Hidden in a T-slot along the side of a linear slide, this part is what a sensor's bracket is screwed to. The slot is 6 mm high and 3.5 mm deep, behind lips 1.5 mm thick that leave a mouth 3.4 mm high. The bracket, 1.5 mm thick and 20 mm long, lies against the outside and brings two M3 x 6 screws, 10 mm apart on the slot's centre line. The part slides in from the slot's end, must not turn when a screw is tightened, and must let go easily when the user moves the sensor. Loads are light and the place is dry; each slide uses three, so 3,000 a year.

Bright 6 x 3 mm flat steel bar needs only 0.5 mm milled off one edge, so the part is a sawn length with two tapped holes, zinc plated.

At 5.5 mm high it slides in the 6 mm slot but can't turn, and it overlaps each lip by about 1 mm. The screws settle the thickness: 6 mm less 1.5 for the bracket and 1.5 for the lip leaves 3 mm. A 3 mm plate uses all of that, six turns of M3, and the screw's end comes flush instead of jacking against the slot's floor, 0.5 mm further in.

It is 20 mm long, the same as the bracket, so the pull is spread along the lips and brackets can stand side by side without their nut plates colliding.

The model, in FreeCAD:

```python
"""Nut plate."""

import FreeCAD as App
import Part
from FreeCAD import Vector

M3_D = 3
BRACKET_W = 20
BRACKET_HOLE_PITCH = 10  # leaves a spanner room at each screw of two brackets side by side
NUT_PLATE_H, NUT_PLATE_T = 5.5, 3

plate = Part.makeBox(
    BRACKET_W, NUT_PLATE_H, NUT_PLATE_T,
    Vector(-BRACKET_W / 2, -NUT_PLATE_H / 2, -NUT_PLATE_T),
)
for x in (-BRACKET_HOLE_PITCH / 2, BRACKET_HOLE_PITCH / 2):
    hole = Part.makeCylinder(M3_D / 2, NUT_PLATE_T + 2, Vector(x, 0, -NUT_PLATE_T - 1))
    plate = plate.cut(hole)

result = plate
Part.show(result)
```
